- Holds an acrylic camera dome on its flange. Datum: the flange's face.
- Dome: wall 95 mm outside; rim 102 mm across and 4.5 mm thick.
- Flange: 114.3 mm outside, with six M3 threads 7 mm deep on a 107.6 mm circle, 60° apart.
- A 1.5 mm O-ring lies under the rim in a groove 1.15 mm deep and must be squeezed flat to it.
- At 300 m the sea holds the dome on. The ring works at the surface: a hull closed at 20 °C and left at 50 °C has 0.1 bar inside, which pushes on a 96 mm circle.
- The view must stay free for a camera that tilts 45° about a point 7 mm above the flange's face.
- Sea water; 40 a year. The hull's zinc anode must protect the ring too, through the screws and the flange, whose threads are free of anodising: under 1 ohm from ring to anode.

The air's push is small: 0.01 MPa × π × 48² = 72 N, or 12 N a screw. The O-ring asks for more: squeezed by 0.35 mm it pushes back with roughly 1 to 2 N per mm, over 306 mm some 300 to 600 N, or 50 to 100 N a screw. An M3 gives that easily. What matters is that the screws squeeze the rim and not the flange. The ring therefore stops 0.3 mm short of the flange, and its lip alone bears on the rim. So the acrylic takes all that the screws pull: tighten them evenly to 0.2 N·m, about 330 N each, which puts 2 MPa on the rim. An M3's usual 1 N·m would put five times that on it.

That lip reaches in to 95.8 mm, 0.4 mm clear of the dome's wall, and covers 3.1 mm of the rim all round. The recess round the rim has 0.15 mm of play, so acrylic and metal can expand differently.

At 9 mm high the ring has 4.5 mm of lip above the rim, and an M3 × 14 screw still enters the flange by 5 mm. Its outside matches the flange at 114.3 mm. Between the screw holes and the recess about 1 mm of wall remains, which only locates the dome.

Turned and drilled 6061-T6, anodised except for the 5.5 mm lands under the six screw heads, which are masked. The ring touches no other metal, so the screws are its only way to the anode; they go in with conductive zinc paste.

The model, in build123d:

```python
"""Dome ring."""

import math
from build123d import *

MAIN = dict(od=114.3, id=106.3, seal=107.5, z=172, x=(-139, 225))
COLLAR_T = 10
BOW_END = dict(MAIN, throat=94, mouth=86, rim=MAIN["od"], collar=COLLAR_T, bolts=107.6, angles=range(0, 360, 60), face_ring=(96, 1.5))
DOME_R = 47.5
DOME_RIM_R = 51
DOME_RIM_T = 4.5
DOME_RING_T = 9
CLEARANCE = {2: 2.4, 2.5: 2.9, 3: 3.4, 4: 4.5, 5: 5.5, 6: 6.6}


def polar(radius, angle):
    return radius * math.cos(math.radians(angle)), radius * math.sin(math.radians(angle))


def outline(corners):
    """A sketch through corners (x, y) or (x, y, radius)."""
    with BuildSketch() as sketch:
        area = sum(a[0] * b[1] - a[1] * b[0] for a, b in zip(corners, [*corners[1:], corners[0]]))
        Polygon(*[c[:2] for c in corners][::1 if area > 0 else -1], align=None)
        for x, y, radius in (c for c in corners if len(c) > 2):
            fillet(sketch.vertices().sort_by_distance((x, y, 0))[0], radius)
    return sketch.sketch


def turned(corners):
    """A solid about z from its half section (radius, z)."""
    with BuildPart() as part:
        revolve(Plane.XZ * outline(corners), Axis.Z)
    return part.part


def spot(at, out):
    """Where a hole starts or a screw sits; its z points out of the work."""
    return Location(Plane(at, z_dir=out))


def cut(spots, tool):
    with Locations(*spots):
        add(tool, mode=Mode.SUBTRACT)


def drill(spots, d, depth, seat=None):
    """Plain holes; seat is a counterbore's diameter and depth."""
    mouth = [(seat[0] / 2, 1), (seat[0] / 2, -seat[1]), (d / 2, -seat[1])] if seat else [(d / 2, 1)]
    cut(spots, turned([(0, 1), *mouth, (d / 2, -depth), (0, -depth)]))


def on_face(points, z, out=1):
    return [spot((x, y, z), (0, 0, out)) for x, y in points]


def bolt_points(end):
    return [polar(end["bolts"] / 2, a) for a in end["angles"]]


def dome_ring_section():
    """It stops 0.3 short of the flange, so that the screws squeeze the dome's rim."""
    outer, bore, seat = MAIN["od"] / 2, DOME_R + 0.4, DOME_RIM_R + 0.15
    return [(seat, 0.3), (outer - 0.5, 0.3), (outer, 0.8), (outer, DOME_RING_T - 0.5), (outer - 0.5, DOME_RING_T), (bore + 0.5, DOME_RING_T), (bore, DOME_RING_T - 0.5), (bore, DOME_RIM_T), (seat, DOME_RIM_T)]


with BuildPart() as part:
    add(turned(dome_ring_section()))
    drill(on_face(bolt_points(BOW_END), DOME_RING_T), CLEARANCE[3], DOME_RING_T)

result = part.part
```
